This block links a glass lifter's arm to its turning frame. Positions are (forward, up) in mm from the spindle axis at the frame plate's seat.

- Spindle: 45 mm journal, two bushes of 50 mm outside diameter with 2.5 mm flanges. Its nut's face is at 75.3 forward; end float 0.3.
- Hinge at (48.7, 52), across the block: two bushes, 28 mm outside, with 35 mm flanges. Load 17 kN.
- The fork's cheeks are 60 mm apart. Their notches need a 16 mm round stop each side, 38 mm from the hinge, 45° up and back.
- Upright, a pawl 50 mm wide stands on the block at (142, 84) with 8 kN, aimed at its shaft at (122.7, 151).
- Index pin at 107 below: 20 mm body, 12 mm stem forward, spring 18 x 33 mm at rest, lift 12.5 mm. Side load 3.7 kN.
- Greasable, through an M6 nipple each side; outdoors; 200 a year.

Five features must stay true to each other under load, so they are cut in one piece of C45 instead of a weldment that would pull. It is milled from a sawn block in four set-ups and zinc plated with the bores masked.

The width is 58 mm, 1 mm clear of each cheek. The depth is 75.3 less two flanges and the float: 70 mm.

A nose reaches forward to the pawl. Its ledge is square to the line to the pawl's shaft, so the load doesn't push the pawl off. At its thinnest, about 22 mm, 8 kN bends it with roughly 20 MPa. Its underside is round, to push the pawl aside as the block swings in.

The index bore is reamed to 20 mm for 50 mm, then drilled on for the spring. A 7.5 mm wall with a 12.2 mm hole for the stem holds the spring's end. M10 threads in both sides take screws whose heads are the stops, and an M6 threaded hole each side takes the nipple and leads grease between the spindle bushes.

The part in build123d (millimetres):

```python
"""Hub block. Y points back and Z up; the origin is on the spindle axis, 16.7 mm forward of the frame plate's seat."""

import math
from build123d import *

BACK = (0, 1, 0)
FRONT = (0, -1, 0)
SIDES = (-1, 1)
ON = (Align.CENTER, Align.CENTER, Align.MIN)


def sin(degrees):
    return math.sin(math.radians(degrees))


def cos(degrees):
    return math.cos(math.radians(degrees))


PLATE_Y = 16
PLATE_SEAT = 0.7
INDEX_R = 107
JOURNAL = 45
MAIN_BUSH = (JOURNAL, 50, 26, 58)  # bore, outside, length, flange
HINGE_BUSH = (25, 28, 21.5, 35)
MAIN_FLANGE_T = (MAIN_BUSH[1] - JOURNAL) / 2
BLOCK_W, BLOCK_DEPTH, BLOCK_BOTTOM, BLOCK_TOP = 58, 70, -137, 96
BLOCK_BACK = PLATE_Y + PLATE_SEAT - MAIN_FLANGE_T
BLOCK_FRONT = BLOCK_BACK - BLOCK_DEPTH
NOSE_Y, NOSE_Z, NOSE_R, NOSE_ROOT_Z, NOSE_TOP_Y = -129, 64, 20, 36, -92  # the nose that carries the ledge; its round underside pushes the pawl aside
NIPPLE_Y = (BLOCK_BACK + BLOCK_FRONT) / 2
INDEX_D = 20
INDEX_REAM_DEEP, INDEX_DRILL, INDEX_DEEP, INDEX_STEM_HOLE = 50, 19.7, 62.5, 12.2
HINGE_Y = -32
HINGE_Z = 52
HINGE_RECESS_D = 36
HINGE_RECESS = 1.2
STOP_R = 38
STOP_ANGLE = 45
STOP_Y, STOP_Z = HINGE_Y + STOP_R * cos(STOP_ANGLE), HINGE_Z + STOP_R * sin(STOP_ANGLE)
STOP_TAP_DEEP, STOP_DRILL_DEEP = 19, 24
LATCH_Y = -106
LATCH_Z = 151
PAWL_HEEL = (-16, -68)
SOLE_LEAN = 16
PAWL_PLAY = 0.1
SOLE_WAY = Vector(-cos(SOLE_LEAN), sin(SOLE_LEAN))
MILLED_R = 11


def block_outline():
    """The hub block from the side, as (y, z). The ledge lies square to the line from the pawl's sole to its shaft."""
    heel = Vector(LATCH_Y, LATCH_Z - PAWL_PLAY) + Vector(PAWL_HEEL)
    notch, tip = heel - SOLE_WAY * 8, heel + SOLE_WAY * (NOSE_Y - heel.X) / SOLE_WAY.X
    with BuildSketch() as outline:
        Polygon((BLOCK_BACK, BLOCK_BOTTOM), (BLOCK_BACK, BLOCK_TOP), (NOSE_TOP_Y, BLOCK_TOP), notch, tip, (NOSE_Y, NOSE_Z), (BLOCK_FRONT, NOSE_ROOT_Z), (BLOCK_FRONT, BLOCK_BOTTOM), align=None)
        for corner, radius in ((notch, MILLED_R), (tip, 1), ((NOSE_Y, NOSE_Z), NOSE_R), ((BLOCK_FRONT, NOSE_ROOT_Z), MILLED_R)):
            fillet(outline.vertices().sort_by_distance(corner)[0], radius)
    return outline.sketch


with BuildPart() as block:
    extrude(Plane.YZ * block_outline(), amount=BLOCK_W / 2, both=True)
    for y, out in ((BLOCK_BACK, BACK), (BLOCK_FRONT, FRONT)):
        with Locations(Plane((0, y, 0), z_dir=out)):
            CounterSinkHole(MAIN_BUSH[1] / 2, MAIN_BUSH[1] / 2 + 1, BLOCK_DEPTH / 2, 90)
    with Locations(Plane((0, BLOCK_BACK, -INDEX_R), z_dir=FRONT)):
        Cylinder(INDEX_D / 2, INDEX_REAM_DEEP, align=ON, mode=Mode.SUBTRACT)
        Cylinder(INDEX_DRILL / 2, INDEX_DEEP, align=ON, mode=Mode.SUBTRACT)
        Cylinder(INDEX_STEM_HOLE / 2, BLOCK_DEPTH, align=ON, mode=Mode.SUBTRACT)
    for s in SIDES:
        with Locations(Plane((s * BLOCK_W / 2, HINGE_Y, HINGE_Z), z_dir=(-s, 0, 0))):
            Cylinder(HINGE_BUSH[1] / 2, BLOCK_W / 2, align=ON, mode=Mode.SUBTRACT)
            Cylinder(HINGE_RECESS_D / 2, HINGE_RECESS, align=ON, mode=Mode.SUBTRACT)
        with Locations(Plane((s * BLOCK_W / 2, STOP_Y, STOP_Z), z_dir=(-s, 0, 0))):
            Cylinder(10 / 2, STOP_TAP_DEEP, align=ON, mode=Mode.SUBTRACT)
            Cylinder(8.5 / 2, STOP_DRILL_DEEP, align=ON, mode=Mode.SUBTRACT)
        with Locations(Plane((s * BLOCK_W / 2, NIPPLE_Y, 0), z_dir=(-s, 0, 0))):  # grease goes in between the two bushes
            Cylinder(6 / 2, BLOCK_W / 4, align=ON, mode=Mode.SUBTRACT)

result = block.part
```
